The robot's palm is an open skeleton with pockets and pin ends. We want a smooth armoured shell over the back of the hand that a child can grip.

Datum: the wrist axis at the forearm's end face. Measure down the hand, outward to its back, and sideways.

- The hand turns ±90° under the forearm's end face, on a wrist peg 8.4 mm across.
- The palm offers a floor 1.1 mm outward, 1.5 mm thick, with 2.5 mm holes 15.3 down and 4.4 to each side. The pocket above the floor is 13.4 mm wide there.
- The palm's back reaches 9.2 mm outward at 15.3 down, and its sides 8.2 mm.
- The knuckle lies 24.8 down; the fingers swing on it.
- The thumb works on the inward side, from 4 mm down, and needs that side open.

The shell fits from outside with the wrist already in place. It carries only handling loads. One design for both hands, 120,000 a year.

A shell that goes on from outside has to be a bowl with one open side. I mould it in ABS, 1.5 mm thick, reaching about 12.5 mm outward and 11 mm to each side, so it stands clear of the palm all round.

Its top edge slopes with the mould's draft, from 0.3 mm below the datum at the thumb's side to 0.5 mm at the back, close enough to look joined while the hand turns. A slot open toward the body lets it slip past the wrist peg. The side edge is cut in steps. High up it wraps round the root of the thumb. Lower down it draws back so that only the back of the hand is covered and the fingers stay free.

Two posts, 4.4 mm across, reach from the shell down to the palm's floor. Screws of 2.2 × 6.5 mm come up through the floor from the palm side. They pass 1.5 mm of palm and leave 5 mm of thread in the post, and the back of the hand shows no screw.

The shape is symmetrical front to back, so it fits either hand.

The model, in CadQuery:

```python
"""Hand guard. The shell over the back of the hand.

The origin lies on the wrist's axis, 75.2 above the forearm's end face; x runs outward to the back of the hand, y sideways and z up the arm.
"""

import math
import cadquery as cq

THIN = 1.5  # armour and limbs
DRAFT = 1
PIN_DRAFT = 0.6
SHUT_OFF = 3  # at openings where the core shuts on the cavity
PLAY = 0.2  # between moulded pieces that move
FAR = 60  # reaches past any wall
ARM_X = 11  # GUARD's depths are measured from a plane so far inward of the wrist's axis
WRIST_Z = -75.2
GUARD = [(-98.2, 21.2, -8.6, 8.6, 3.5, 3.5), (-91, 23.5, -10.9, 10.9, 4.5, 4.5), (-84.6, 22.6, -11.3, 11.3, 5, 4.5), (-79, 20.8, -10.6, 10.6, 5, 4.2),
         (WRIST_Z - PLAY, 19, -8.2, 8.2, 4, 3)]
GUARD_EDGE = ((8.6, -100), (9.8, -90), (-2.4, -89.5), (-4.8, -86.5), (-9.2, -83.9), (-9.9, -79.4), (-6.2, -74.5))  # from the front, x off the arm's middle

SCREW_D = 2.2
SCREW_PILOT = 1.75
SCREW_POST = 4.4
PILOT_DEPTH = 7  # a core pin is so many diameters long at most
GUARD_SCREW = (4.4, -90.5)
WRIST_D = 8.6
PALM_FLOOR = 1.1


def tan(degrees):
    return math.tan(math.radians(degrees))


def section(z, out, lo, hi, off_out, off_edge, crown=0.05, bulge=0.8, soft=0.85):
    """Corners and control points of a half section that stands out along X: crowned edges, bevelled or rounded corners, a bulging side."""
    reach = out - off_out + 1
    lead = cq.Vector(reach / 2 - 1, reach / 2 * tan(2))
    corner = cq.Vector(reach - 1, reach * crown)
    side = cq.Vector(out - bulge, off_edge)
    middle = cq.Vector(out + bulge, (hi - lo) / 2)
    way, back = corner - lead, side - middle
    tip = corner + way * ((side - corner).cross(back).z / way.cross(back).z)
    half = [cq.Vector(-1, 0), lead, corner, (corner + side) * ((1 - soft) / 2) + tip * soft, side]
    return ([cq.Vector(p.x - ARM_X, lo + p.y, z) for p in (*half, middle)]
            + [cq.Vector(p.x - ARM_X, hi - p.y, z) for p in reversed(half)])


def inset(rings, wall):
    """The rings moved inward by a wall's thickness, square to every facet that meets at a point."""
    last = len(rings) - 1
    caps = [cq.Vector(tan(DRAFT), 0, way).normalized() for way in (-1, 1)]

    def facet(i, j):
        return (rings[i][j + 1] - rings[i + 1][j]).cross(rings[i + 1][j + 1] - rings[i][j]).normalized()

    moved = []
    for i, ring in enumerate(rings):
        moved.append([])
        for j, point in enumerate(ring):
            normals = [facet(a, b) for a in (i - 1, i) for b in (j - 1, j) if 0 <= a < last and 0 <= b < len(ring) - 1]
            shift = cq.Vector(0, 0, 0)
            for _ in range(10):
                step = cq.Vector(0, 0, 0)
                for n in normals:
                    step = step + n * (wall + n.dot(shift))
                shift = shift - step * (1 / len(normals))
                if j in (0, len(ring) - 1):
                    shift = cq.Vector(0, shift.y, shift.z)
                if i in (0, last):
                    cap = caps[i == last]
                    shift = shift - cq.Vector(0, 0, (wall + cap.dot(shift)) / cap.z)
            moved[-1].append(point + shift)
    return moved


def loft_sides(wires):
    """The faces of a loft without its flat ends, which are far lower than the sides."""
    return [f for f in cq.Solid.makeLoft(wires).Faces() if f.BoundingBox().zlen > 2]


def guard_body(wall=0):
    """The guard's body, lofted through its rows and reaching 1 past the seam; with a wall, the room inside it."""
    rings = [section(*row) for row in GUARD]
    for k, lift in ((0, tan(DRAFT)), (-1, -tan(DRAFT))):
        rings[k] = [p + cq.Vector(0, 0, lift * (p.x + ARM_X)) for p in rings[k]]
    if wall:
        rings = inset(rings, wall)
    wires = [
        cq.Wire.assembleEdges([*(cq.Edge.makeBezier(r[j:j + 3]) for j in range(0, len(r) - 1, 2)), cq.Edge.makeLine(r[-1], r[0])])
        for r in rings
    ]
    faces = [
        cq.Face.makeFromWires(wires[0]),
        cq.Face.makeFromWires(wires[-1]),
        *loft_sides(wires[:4]),
        *loft_sides(wires[3:]),
    ]
    return cq.Workplane(obj=cq.Solid.makeSolid(cq.Shell.makeShell(faces)))


def guard_opening():
    r = WRIST_D / 2 + 0.1
    end, mouth = r - r * tan(SHUT_OFF) / 2, r + (12 + r / 2) * tan(SHUT_OFF)
    edge = cq.Workplane("XZ").polyline([*GUARD_EDGE, (-20, -74.5), (-20, -99)]).close().extrude(30, both=True)
    wrist = (
        cq.Workplane("XY", origin=(0, 0, -78))
        .polyline([(-12, -mouth), (r, -end), (r, end), (-12, mouth)]).close()
        .extrude(4)
        .edges("|Z").edges(">X").fillet(3.4)
    )
    return edge.union(wrist)


room = guard_body(THIN)
y, z = GUARD_SCREW

# The bosses that the screws bite in stay standing in the room
posts = cq.Workplane(obj=cq.Solid.makeCone(
    SCREW_POST / 2, SCREW_POST / 2 + FAR / 2 * tan(PIN_DRAFT), FAR / 2,
    cq.Vector(PALM_FLOOR, y, z), cq.Vector(1, 0, 0),
)).mirror("XZ", union=True)

# The pilot holes end where the screw's axis leaves the room
line = cq.Edge.makeLine(cq.Vector(0, y, z), cq.Vector(FAR, y, z))
floor = max(v.X for v in line.intersect(room.val()).Vertices())
deep = min(floor - PALM_FLOOR, PILOT_DEPTH * SCREW_PILOT)
pilots = (
    cq.Workplane("XY", origin=(PALM_FLOOR, y, z))
    .polyline([
        (-1, 0), (-1, SCREW_D / 2), (0, SCREW_D / 2), (0.4, SCREW_PILOT / 2),
        (deep, SCREW_PILOT / 2 - deep * tan(PIN_DRAFT)), (deep, 0),
    ]).close()
    .revolve(360, (0, 0, 0), (1, 0, 0))
    .mirror("XZ", union=True)
)

hollow = room.union(guard_opening()).cut(posts)
result = guard_body().cut(hollow).cut(pilots)
```
